A construction-kit buggy has a cross strip raised above its two rails. A bracket on each rail carries one end of the strip.

- Datum: centre of the rail's bolt hole, on the rail's top face. The rail is 12.4 mm wide.
- The strip's bolt hole lies 21 mm further along the rail, and the strip's underside is 11.8 mm above the datum.
- Both joints use 3.97 mm bolts with 6 mm heads, and nuts 6.35 mm across flats. The upper nut sits under the bracket, and a child must get a spanner on it.
- Worst load: the 225 g buggy is picked up by one end of the strip, so 2.2 N acts at the upper hole.
- Indoor toy, handled by children, so no sharp corners.
- 100,000 a year.

The bracket is a step between two parallel faces, which suits one strip of 0.8 mm DC01, pierced, blanked and bent in a progressive die. With the sheet's thickness counted, the step between the two flats is 11 mm.

The slope stands at 60 degrees. That leaves 6.6 mm of flat from each bolt's centre to the bend, 3 mm more than a nut's corner needs. At 45 degrees only 0.8 mm would remain, too little for a spanner.

The 2.2 N load bends the foot most at the edge of the bolt's head, 18 mm from the load: 40 N mm / (12.4 x 0.8² / 6) = 30 MPa. Soft steel yields at 140 MPa or more.

The width matches the rail at 12.4 mm, and both ends are round about their holes, so no corner sticks out. The holes are 4.3 mm, and a third one sits in the slope.

The part in FreeCAD (millimetres):

```python
"""Z-bracket."""

import math
import FreeCAD as App
import Part
from FreeCAD import Vector

STRIP_W = 12.4
SHEET = 0.8
BEND_R = 0.8
HOLE_D = 4.3
Z_RISE, Z_RUN, Z_ANGLE = 11, 21, 60


def tan(degrees):
    return math.tan(math.radians(degrees))


def corners(solid, *points):
    """The edges of a solid along X that lie nearest to the points."""
    return [min(solid.Edges, key=lambda e: e.CenterOfMass.distanceToPoint(Vector(0, *p))) for p in points]


run, skew = Z_RISE / tan(Z_ANGLE), SHEET / 2 * tan(Z_ANGLE / 2)
foot, head = (Z_RUN - run) / 2, (Z_RUN + run) / 2
outside = [(foot + skew, 0), (head - skew, Z_RISE + SHEET)]
inside = [(foot - skew, SHEET), (head + skew, Z_RISE)]

section = [(-STRIP_W, 0), outside[0], inside[1], (Z_RUN + STRIP_W, Z_RISE), (Z_RUN + STRIP_W, Z_RISE + SHEET),
           outside[1], inside[0], (-STRIP_W, SHEET)]
profile = Part.makePolygon([Vector(-STRIP_W, y, z) for y, z in section + section[:1]])
bracket = Part.Face(profile).extrude(Vector(2 * STRIP_W, 0, 0))
bracket = bracket.makeFillet(BEND_R + SHEET, corners(bracket, *outside))
bracket = bracket.makeFillet(BEND_R, corners(bracket, *inside))

r, low = STRIP_W / 2, -2 * Z_RISE
slot = Part.Wire([
    Part.LineSegment(Vector(r, 0, low), Vector(r, Z_RUN, low)).toShape(),
    Part.Arc(Vector(r, Z_RUN, low), Vector(0, Z_RUN + r, low), Vector(-r, Z_RUN, low)).toShape(),
    Part.LineSegment(Vector(-r, Z_RUN, low), Vector(-r, 0, low)).toShape(),
    Part.Arc(Vector(-r, 0, low), Vector(0, -r, low), Vector(r, 0, low)).toShape(),
])
bracket = bracket.common(Part.Face(slot).extrude(Vector(0, 0, 4 * Z_RISE)))

for y in (0, Z_RUN):
    bracket = bracket.cut(Part.makeCylinder(HOLE_D / 2, 4 * Z_RISE, Vector(0, y, low)))

axis = App.Rotation(Vector(1, 0, 0), Z_ANGLE).multVec(Vector(0, 0, 1))
middle = Vector(0, Z_RUN / 2, (Z_RISE + SHEET) / 2)
bracket = bracket.cut(Part.makeCylinder(HOLE_D / 2, 2 * SHEET, middle - axis * SHEET, axis))

result = bracket
Part.show(result)
```
